- In an eight-channel pipette one plastic bar moves all the pistons. This bush guides the bar on a fixed 3 mm stainless shaft and keeps it square.
- The shaft stands 18 mm from the bar's middle, where the drive acts. The farthest piston is 49.5 mm from the shaft. Each millimetre there is 63.6 µL, so tilt should move it by no more than 0.12 mm either way.
- Datum: the frame's lower rib, with the bar driven down on it. The bar's hole, 4.42 mm across, then runs from 0.8 to 7 mm up, in a boss 7.6 mm across. A foot on the bar's other side touches the rib too.
- The bush is the stop at both ends: the upper rib is 35.3 mm above the lower one, and the bar travels 22.3 mm.
- The drive pushes down with up to 40 N, shared with that foot.
- Autoclaved in place at 121 °C.
- 3,000 a year.

Tilt depends on play and length. The ribs leave 35.3 - 22.3 = 13 mm for the bush, and I use all of it. With a 3.03 mm bore on the 3 mm shaft, the farthest piston can move 0.03 x 49.5 / 13 = 0.11 mm either way, just within the limit. The limit allows only 0.12 x 13 / 49.5 = 0.0315 mm of play, so 3.03 mm is the bore's largest size: hold it to 3.02 to 3.03 mm. The shaft must be a pin ground to m6, 3.002 to 3.008 mm. One to h8 may be as thin as 2.986 mm, and would let the piston move 0.17 mm.

Brass C360 runs well on stainless steel, stands steam and cuts cleanly. Bore and outside are turned in one chucking, so they are concentric.

The bush goes in from below. Its upper part is 4.3 mm across and enters the 4.42 mm hole freely, which lines it up. Then the knurled part, 4.5 mm across, presses into the plastic.

A flange, 6 mm across and 0.8 mm thick, ends the pressing at a definite place. It fills the height between boss and rib, so it lands together with the bar's other foot. Landing there pushes the bush further into its seat; at the upper rib the press fit alone holds it.

CAD program (build123d, mm):

```python
"""Guide bush. Knurled, and pressed in up to its flange, which is the lower stop"""

from build123d import *

BAR_HIGH = 7
BUSH, BUSH_BORE, BUSH_LONG, BUSH_FLANGE, BUSH_SEAT = 4.5, 3.03, 13, 6, 0.8


def turned(*profile, start=0):
    """A solid of revolution about z from (diameter, height) corners; heights count from start."""
    with BuildPart() as solid:
        with BuildSketch(Plane.XZ):
            Polygon(*[(d / 2, z - start) for d, z in profile], align=None)
        revolve(axis=Axis.Z)
    return solid.part


result = turned((BUSH_BORE, 0), (BUSH_FLANGE, 0), (BUSH_FLANGE, BUSH_SEAT), (BUSH, BUSH_SEAT), (BUSH, BAR_HIGH), (BUSH - 0.2, BAR_HIGH + 0.5), (BUSH - 0.2, BUSH_LONG), (BUSH_BORE, BUSH_LONG))
```
